A quadcopter of about 0.95 kg needs this propeller for the two rotors that turn clockwise, seen from above. It must give 15 N of upward thrust for about 0.15 N m and stand 32,000 rpm. It sits on a flat seat 12 mm across, on a 5 mm shaft whose M5 thread runs from 6.5 to 15.1 mm above the seat; a flanged nut, 11.8 mm across and 7.1 mm high, clamps it. The next rotor's axis is 133 mm away, with a propeller of the same size. It flies outdoors over grass at up to 40 °C, and 4,000 are needed a year.

The neighbour 133 mm away limits the size. I use 130 mm, which leaves about 3 mm between the discs, and get the thrust from three blades of 3.5 inch pitch. The material is polycarbonate, which bends before it breaks, and the twisted shape calls for moulding.

At 32,000 rpm a blade of 0.96 g, centred at 32.5 mm, pulls with 350 N. Near the root the section is about 18 mm², so the pull alone gives 20 MPa against a yield of 62 MPa. Lift bends the root as well, so I flare the blade into the hub; an overspeed test must confirm it.

Between its round nose and its last millimetre the blade is nowhere thinner than 1.05 mm, so that it fills. Outboard of the root the trailing edge runs out to 0.3 mm.

The hub is 7.2 mm high: past the start of the thread, and low enough for the nut to engage fully. Six small cores from below thin the hub just inboard of the blade roots, two to each blade.

Between and above the blades the hub narrows upward by 1.5°, to leave the upper half of the mould. Under each blade the lower half of the mould forms the hub's flank, and there this lean would be an undercut of about 0.1 mm. So the flank under the blades widens upward instead, by 0.7° from the 13 mm at the seat. Its ends lean by 3°, where the two halves meet.

CAD program (build123d, mm):

```python
"""CW propeller."""

import functools
import math
from build123d import *

HUB_D, HUB_H, HUB_BORE, BLADES = 13, 7.2, 5, 3
HUB_CORE_D, HUB_CORE_R, HUB_CORE_H, HUB_MOUTH_D, HUB_MOUTH_H = 1.7, 4.4, 5.6, 5.3, 1.5
HUB_FLANK = [(-4.7, 0), (4.7, 0), (4.4, 5.4), (-4.6, 2)]  # (y, z) of the hub's flank under a blade; its ends lean 3 degrees, where the mould halves meet
BLADE_ROOT = [(4, 4.7, 5.1, -4.8, 2.1, 5, 0.5, 2.2), (6, 3.9, 5.5, -4.2, 1.9, 4, 0.5, 1.3), (7.5, 3.9, 5.8, -4.3, 1.7, 2.9, 0.4, 0.7),
              (9, 4.2, 6, -4.8, 1.5, 2.6, 0.4, 0.5)]  # it flares into the hub, in line with the blade's pull
BLADE = [*BLADE_ROOT, (15, 5.3, 6.6, -6.6, 1.1, 2, 0.6, 0.4), (23, 5.9, 6.6, -7, 1.1, 1.7, 0.7),
         (33, 5.9, 6.2, -6.6, 1.3, 1.5, 0.6), (44, 5.4, 5.6, -5.8, 1.9, 1.35, 0.45), (53, 4.8, 5, -5.3, 2.3, 1.3, 0.35), (59, 3.7, 4.5, -5, 2.4, 1.25, 0.25),
         (62.7, 1.6, 3.9, -4.9, 2.45, 1.2, 0.15), (64.7, -2, 3.1, -4.8, 2.5, 1.15, 0.05)]
BLADE_NOSE, BLADE_TAPER, TRAILING_EDGE = 1, 1, 0.3
BLADE_WALL = 1.05  # between nose and taper the blade is nowhere thinner, so that it fills


def at_x(x):
    return Plane.YZ.offset(x)


def draft(depth, degrees=0.7):
    return depth * math.tan(math.radians(degrees))


ON_BASE = (Align.CENTER, Align.CENTER, Align.MIN)


def aerofoil(r, y0, z0, y1, z1, thick, camber, edge=TRAILING_EDGE):
    """A section of the blade: a round nose, cambered faces, and a taper to the thin trailing edge."""
    chord = y0 - y1
    nose, taper = (min(length, 0.3 * chord) for length in (BLADE_NOSE, BLADE_TAPER))
    wall = BLADE_WALL * math.hypot(1, (z0 - z1) / chord) + edge - TRAILING_EDGE
    shoulder = max(wall, 0.75 * thick)

    def at(back, height):
        share = back / chord
        return y0 - back, z0 + (z1 - z0) * share + 4 * camber * share * (1 - share) + height / 2

    with BuildSketch(at_x(r)) as section:
        with BuildLine():
            for side in (1, -1):
                Bezier(at(0, 0), at(0, 0.85 * side * shoulder), at(nose, side * shoulder))
                ThreePointArc(at(nose, side * shoulder), at(0.45 * chord, side * thick), at(chord - taper, side * wall))
                Line(at(chord - taper, side * wall), at(chord, side * edge))
            Line(at(chord, edge), at(chord, -edge))
        make_face()
    return section.sketch.face()


@functools.cache
def make_ccw_propeller():
    with BuildPart() as blade:
        loft([aerofoil(*section) for section in BLADE])
    with BuildPart() as flank:  # the lower half of the mould forms the hub under a blade, so there it widens upward
        with BuildSketch(at_x(3.5)):
            Polygon(*HUB_FLANK, align=None)
        extrude(amount=HUB_D / 2)
        Cone(HUB_D / 2, HUB_D / 2 + draft(HUB_H), HUB_H, align=ON_BASE, mode=Mode.INTERSECT)
    with BuildPart() as propeller:
        Cone(HUB_D / 2, HUB_D / 2 - draft(HUB_H, 1.5), HUB_H, align=ON_BASE)
        with PolarLocations(0, BLADES):
            add(blade.part)
            add(flank.part)
        with Locations((0, 0, HUB_H)):  # the bore is moulded to size, and the gate is drilled out of its mouth
            CounterBoreHole(HUB_BORE / 2, HUB_MOUTH_D / 2, HUB_MOUTH_H)
        with PolarLocations(HUB_CORE_R, 2 * BLADES, start_angle=90 / BLADES):  # cored from below, two just inboard of each blade root
            Cone(HUB_CORE_D / 2, HUB_CORE_D / 2 - draft(HUB_CORE_H), HUB_CORE_H, align=ON_BASE, mode=Mode.SUBTRACT)
    return propeller.part


with BuildPart() as propeller:
    add(make_ccw_propeller())
    mirror(about=Plane.XZ, mode=Mode.REPLACE)

result = propeller.part
```
